- Moving table of a linear-motor stage: 10 kg payload, 120 N drive force. 400 a year.
- Datum: top of its guide blocks, at their middle.
- Four blocks, 27 wide, at (±32.5, ±36); M3 threads 15 x 20 apart. They need an edge to align to.
- Motor below, top at -1: M4 at x = -9.5 and 32.5, y = ±7. It pulls down with 360 N and gives off 27 W.
- Tooling at 28 up: M3 at x = ±30 and ±50, y = ±48; 4 mm pins at (0, ±48).
- An 85 wide dust cover passes through, 16 to 27 up.
- Base walls, 50.5 to 52.5 out, rise 3 up.
- Left end: a 5 mm lead from the front and a 5.5 mm lead from the motor leave at the back. A 1.5 mm cable cover on M3 at (±48, 16) closes the duct, and bumpers strike it at (±31, 7) or (±36, 5).
- Behind that cover, on M3 from the left: the motor lead's clamp at (8.5, 3.5) and (15.5, 3.5), and its earth core at (-15.5, 4.5). The motor runs on 310 V, so the carriage and the motor's core must be earthed.
- Right end: two M4 bumpers at (±36, 5) on one carriage; on the other, bumpers strike at (±31, 7).
- Front: a bracket on M3 at x = 8 and 18, 18 up.
- Front and back: the machine's drag chain, on M4 at x = ±32 and ±52, 21 up.

The motor's heat has to spread into the table and its tooling, so the carriage is one piece of 6061-T6, milled and anodised, 120 x 105 mm. The motor pad, the earth screw's seat and all threads are masked from the anodising, which insulates: the earth has to reach the carriage and the motor's core.

A 15 mm deck spans the blocks. Treated as a plain beam it sags 360 × 72³ / (48 × 70,000 × 120 × 15³/12) = 0.001 mm under the motor's pull. Two 8.5 mm ribs lift the tooling to 28 mm and leave 88 mm between them for the dust cover.

Underneath, a 1 mm pad meets the motor. Its back edge aligns the back blocks; its front edge stands 0.5 mm clear, so the blocks are not located twice. Rebates of 3 x 5 mm clear the base walls.

A duct 6 mm high crosses the left end, 11 mm deep and 15 mm in the back half, where it takes both leads. The well that brings up the motor lead, and the bay beside it, lie between the places where the bumper tips land. The duct runs right behind those places, so the cable cover has to bridge it.

The model, in CadQuery:

```python
"""Carriage."""

import cadquery as cq

SIDES = (-1, 1)
PITCH = {3: 0.5, 4: 0.7, 5: 0.8}
CLEARANCE = {3: 3.4, 4: 4.5, 5: 5.5}
COUNTERBORE = {3: 6, 4: 8, 5: 9.5}
RUN_OUT = 3  # pitches drilled past a blind thread
LEAD_IN = 0.3
DOWEL_D = 4
DOWEL_DEPTH = 7
RAIL_Y = 36
BLOCK_W = 27
BLOCK_HOLES = (15, 20)
BLOCK_SPAN = 65
BASE_W = 105
SHORT_THREAD = 6
CARRIAGE_L, CARRIAGE_W, CARRIAGE_H = 120, BASE_W, 28
DECK_H, RIB_T = 15, 8.5
REBATE_W, REBATE_H = 3, 5
PAD_H, PAD_RELIEF = 1, 0.5  # motor pad, whose back edge is the blocks' datum
BLOCK_SCREW_SEAT, MOTOR_SCREW_SEAT = 9, 10
TOOL_Y, TOOL_X = 48, (-50, -30, 30, 50)  # tooling screws go 4.5 deep at most, since the side holes cross under them
SIDE_HOLE_Z, SIDE_HOLE_X = 21, (-52, -32, 32, 52)
DUCT_DEPTH, DUCT_H, DUCT_Z = 11, 6, 10
BACK_DUCT_DEPTH = 15  # behind the well the duct takes the motor lead too
WELL_L, WELL_W, WELL_Y, WELL_R = 25, 26, -9, 3.5  # way up for the motor lead and its earth core, behind the cable cover
EARTH_AT = (-15.5, 4.5)  # on the well's end wall, where a straight driver reaches it once the cover is off
CLAMP_Y = 12
CLAMP_BAY_W = 22
CLAMP_HOLE_SPAN, CLAMP_HOLE_Z = 7, 3.5
CARRIAGE_BUMPERS, BUMPER_THREAD = [(s * RAIL_Y, 5) for s in SIDES], 9
COVER_SCREW_Z = 16
BRACKET_X, BRACKET_Z = 13, 4  # middle of the bracket's two screws, and the bracket's underside
LUG_HOLE_SPAN = 10
LUG_HOLE_Z = 14
CORE_X = 11.5
SLOT_PITCH = 14
MOTOR_HOLES = (3 * SLOT_PITCH, 14)


def row(count, pitch):
    """Evenly spaced places about zero."""
    return [(k - (count - 1) / 2) * pitch for k in range(count)]


def grid(xs, ys):
    return [(x, y) for x in xs for y in ys]


BLOCKS = grid(row(2, BLOCK_SPAN), row(2, 2 * RAIL_Y))
BLOCK_TAPS = grid(*(row(2, span) for span in BLOCK_HOLES))
BLOCK_SCREWS = [(x + u, y + v) for x, y in BLOCKS for u, v in BLOCK_TAPS]
MOTOR_SCREWS = [(CORE_X + x, y) for x, y in grid(*(row(2, span) for span in MOTOR_HOLES))]
TOOL_SCREWS = grid(TOOL_X, row(2, 2 * TOOL_Y))
TOOL_PINS = grid([0], row(2, 2 * TOOL_Y))
SIDE_HOLES = grid(SIDE_HOLE_X, [SIDE_HOLE_Z])
LUG_HOLES = grid(row(2, LUG_HOLE_SPAN), [LUG_HOLE_Z])
BRACKET_TAPS = [(s * BRACKET_X + x, BRACKET_Z + z) for s in SIDES for x, z in LUG_HOLES]
COVER_SCREWS = grid(row(2, 2 * TOOL_Y), [COVER_SCREW_Z])
CLAMP_HOLES = grid(row(2, CLAMP_HOLE_SPAN), [CLAMP_HOLE_Z])
CLAMP_SCREWS = [(CLAMP_Y + y, z) for y, z in CLAMP_HOLES]
WELL_X = WELL_L - CARRIAGE_L / 2
CLAMP_X = BACK_DUCT_DEPTH - CARRIAGE_L / 2
DATUM_Y = RAIL_Y - BLOCK_W / 2


def tap_drill(d):
    return d - PITCH[d]


def drill_depth(d, thread):
    return thread + RUN_OUT * PITCH[d]


def blind_thread(part, points, d, thread):
    """Blind tapped holes, down from their mouths on the part's workplane."""
    return part.pushPoints(points).cboreHole(tap_drill(d), d, thread, drill_depth(d, thread))


def carriage_section(deck, top):
    """The carriage's channel, rebated to clear the base's walls, with the motor pad under it."""
    outer = CARRIAGE_W / 2
    inner, foot = outer - RIB_T, outer - REBATE_W
    pad_front = PAD_RELIEF - DATUM_Y
    return [
        (-foot, 0),
        (pad_front, 0),
        (pad_front, -PAD_H),
        (DATUM_Y, -PAD_H),
        (DATUM_Y, 0),
        (foot, 0),
        (foot, REBATE_H),
        (outer, REBATE_H),
        (outer, top),
        (inner, top),
        (inner, deck),
        (-inner, deck),
        (-inner, top),
        (-outer, top),
        (-outer, REBATE_H),
        (-foot, REBATE_H),
    ]


section = carriage_section(DECK_H, CARRIAGE_H)
carriage = cq.Workplane("YZ").polyline(section).close().extrude(CARRIAGE_L / 2, both=True)

# Cable duct across the left end, and the well and the clamp's bay under it
duct = cq.Workplane("XY", origin=(-CARRIAGE_L / 2, 0, DUCT_Z))
carriage = carriage.cut(duct.box(2 * DUCT_DEPTH, CARRIAGE_W, DUCT_H))
carriage = carriage.cut(duct.box(2 * BACK_DUCT_DEPTH, CARRIAGE_W, DUCT_H, centered=(True, False, True)))
for depth, width, y in ((WELL_L, WELL_W, WELL_Y), (BACK_DUCT_DEPTH, CLAMP_BAY_W, CLAMP_Y)):
    carriage = carriage.cut(
        cq.Workplane("XY", origin=(-CARRIAGE_L / 2, y, -PAD_H))
        .box(2 * depth, width, PAD_H + DUCT_Z + DUCT_H / 2, centered=(True, True, False))
        .edges("|Z")
        .fillet(WELL_R)
    )

# Screws for blocks and motor, and the tooling holes
carriage = (
    carriage.copyWorkplane(cq.Workplane("XY", origin=(0, 0, CARRIAGE_H)))
    .pushPoints(BLOCK_SCREWS)
    .cboreHole(CLEARANCE[3], COUNTERBORE[3], CARRIAGE_H - BLOCK_SCREW_SEAT)
    .pushPoints(MOTOR_SCREWS)
    .cboreHole(CLEARANCE[4], COUNTERBORE[4], CARRIAGE_H - MOTOR_SCREW_SEAT)
    .pushPoints(TOOL_PINS)
    .cskHole(DOWEL_D, DOWEL_D + 2 * LEAD_IN, 90, DOWEL_DEPTH)
)
carriage = blind_thread(carriage, TOOL_SCREWS, 3, SHORT_THREAD)

# Holes through the ribs for a drag chain and for the read head's bracket
carriage = (
    carriage.copyWorkplane(cq.Workplane("XZ", origin=(0, -CARRIAGE_W / 2, 0)))
    .pushPoints(SIDE_HOLES)
    .hole(4)
    .pushPoints(BRACKET_TAPS)
    .hole(3, RIB_T)
)

# Bumpers, cable cover, lead clamp and earth screw
carriage = carriage.copyWorkplane(cq.Workplane("YZ", origin=(CARRIAGE_L / 2, 0, 0)))
carriage = blind_thread(carriage, CARRIAGE_BUMPERS, 4, BUMPER_THREAD)
for x, screws in ((-CARRIAGE_L / 2, COVER_SCREWS), (CLAMP_X, CLAMP_SCREWS), (WELL_X, [EARTH_AT])):
    carriage = carriage.copyWorkplane(cq.Workplane("ZY", origin=(x, 0, 0)))
    carriage = blind_thread(carriage, [(z, y) for y, z in screws], 3, SHORT_THREAD)

result = carriage
```
